In a lamp's swivel, a spring pushes a 9 mm steel ball outward. This part holds the ball in and sets the friction. Heights are from the ball's centre, positive toward the ball's stem.

- Stem: 5 mm across, tilting 25° every way; this part is the tilt stop. A 7.5 mm collar on the stem must pass through during assembly.
- Mating body: male thread M12 × 0.75 down to a 14 mm flange at −9.6, starting at −3 on one half of its round and at −4.8 on the other. Above the thread stands a half ring 11.1 mm across, up to +0.9.
- Adjustment: 0.6 mm in and out from the middle setting, by ordinary spanner. A locking compound that doesn't set hard holds the thread where it is put: it drags with 1 N m, against the ball's 0.25 N m.
- Lamp wall: outer face at −5, with a 14.5 mm hole that this part passes through.
- Spring force 64 to 124 N. Visible, handled, dry.
- Yearly need: 5,000.

Brass C360 hexagon bar, 14 mm across flats, gives the spanner its faces without milling; nickel plating suits a visible part. The hexagon is 6 mm long and ends 2 mm outside the lamp wall, so it stays clear when screwed in. Below it a 13.8 mm round skirt passes the hole with 0.35 mm to spare all round.

The ball bears on a narrow spherical seat about 65° off the axis. That wedge turns each newton of spring force into about 2.4 N on the seat, so a small spring gives useful friction. Above the seat the mouth flares at 25°, and the stem lies along it at full tilt. The narrowest point is 7.8 mm: the collar passes, the ball cannot.

The skirt stops 0.6 mm short of the flange, which is the inward travel. About 5 mm of thread engages on one half of the round and 3 mm on the other. The wall outside it is only 0.9 mm, but 124 N over that ring is under 4 MPa.

CAD program (OpenSCAD, mm):

```openscad
// Cap nut.

$fn = 96;

WALL = 1.21;  // the lamp wall's thickness before it is spun, which thins it a little
NECK_D = 69;
BALL_D = 9;
STEM_D = 5;
MOUTH_LIP = 0.3;
SWING = 25;  // degrees each way, until the stem meets the cap nut's mouth
SHADE_Z = -5;  // the shade's outer face
CAP_AF = 14;
CAP_TOP = 3;
CAP_HEX = 6;
CAP_SKIRT_D = 13.8;  // the hexagon's corners are turned off to the skirt's diameter
CAP_CONE = 30;
CAP_SEAT = 1.6;
CAP_THREAD_END = 0.4;
CAP_SINK_D = 12.2;  // clears the run-out of the body's thread
CAP_SINK = 1;
CAP_TRAVEL = 0.6;  // the cap nut clamps nothing, and is turned this far in or out to set the friction
JOINT_THREAD = 12;  // M12 x 0.75 on both ends of the joint body
JOINT_PITCH = 0.75;
FLANGE_T = 0.8;
SPACER_D = 7;  // spacers inside the round lamp wall; they set the height of the mating body's flange
SPACER_H = 4;
BALL_R = BALL_D / 2;
INNER_R = NECK_D / 2 - WALL;
MOUTH_ANGLE = SWING + asin(STEM_D / BALL_D);
SEAT_EDGE = BALL_R * [sin(MOUTH_ANGLE), cos(MOUTH_ANGLE)];
MOUTH_R = SEAT_EDGE[0] + (CAP_TOP - SEAT_EDGE[1]) * tan(SWING);
ARM_REACH = sqrt(pow(INNER_R, 2) - pow(SPACER_D / 2, 2)) - SPACER_H;
BRACKET_Z = SHADE_Z - NECK_D / 2 + ARM_REACH;
FLANGE_Z = BRACKET_Z + FLANGE_T;
CAP_END = FLANGE_Z + CAP_TRAVEL;

major = JOINT_THREAD / 2;
minor = (JOINT_THREAD - JOINT_PITCH) / 2;
skirt = CAP_SKIRT_D / 2;
sink = CAP_SINK_D / 2;
corner = CAP_AF / 2 + 1.2;
hex_end = CAP_TOP - CAP_HEX;
drop = (corner - skirt) * tan(CAP_CONE);

// the lip's arc is tangent to the ball and to the mouth's cone
across = STEM_D / 2 + MOUTH_LIP;
along = sqrt(pow(BALL_R + MOUTH_LIP, 2) - pow(across, 2));
lip_r = across * cos(SWING) + along * sin(SWING);
lip_z = along * cos(SWING) - across * sin(SWING);
seat_angle = asin(CAP_SEAT / BALL_R);
lip_angle = atan2(lip_z, lip_r);
seat_steps = 6;
lip_steps = 12;

module nut() {
    rotate_extrude()
        polygon(concat(
            [for (i = [0 : seat_steps - 1])
                let (a = seat_angle + (lip_angle - seat_angle) * i / seat_steps)
                BALL_R * [cos(a), sin(a)]],
            [for (i = [0 : lip_steps])
                let (a = 180 + lip_angle - (lip_angle + SWING) * i / lip_steps)
                [lip_r, lip_z] + MOUTH_LIP * [cos(a), sin(a)]],
            [
                [MOUTH_R, CAP_TOP],
                [skirt, CAP_TOP],
                [corner, CAP_TOP - drop],
                [corner, hex_end + drop],
                [skirt, hex_end],
                [skirt, CAP_END],
                [sink, CAP_END],
                [sink, CAP_END + CAP_SINK],
                [major, CAP_END + CAP_SINK],
                [major, CAP_THREAD_END],
                [minor, CAP_THREAD_END],
                [minor, CAP_SEAT]
            ]
        ));
}

module hexagon() {
    cylinder(h = 2 * CAP_AF, d = CAP_AF / cos(30), center = true, $fn = 6);
}

intersection() {
    nut();
    hexagon();
}
```
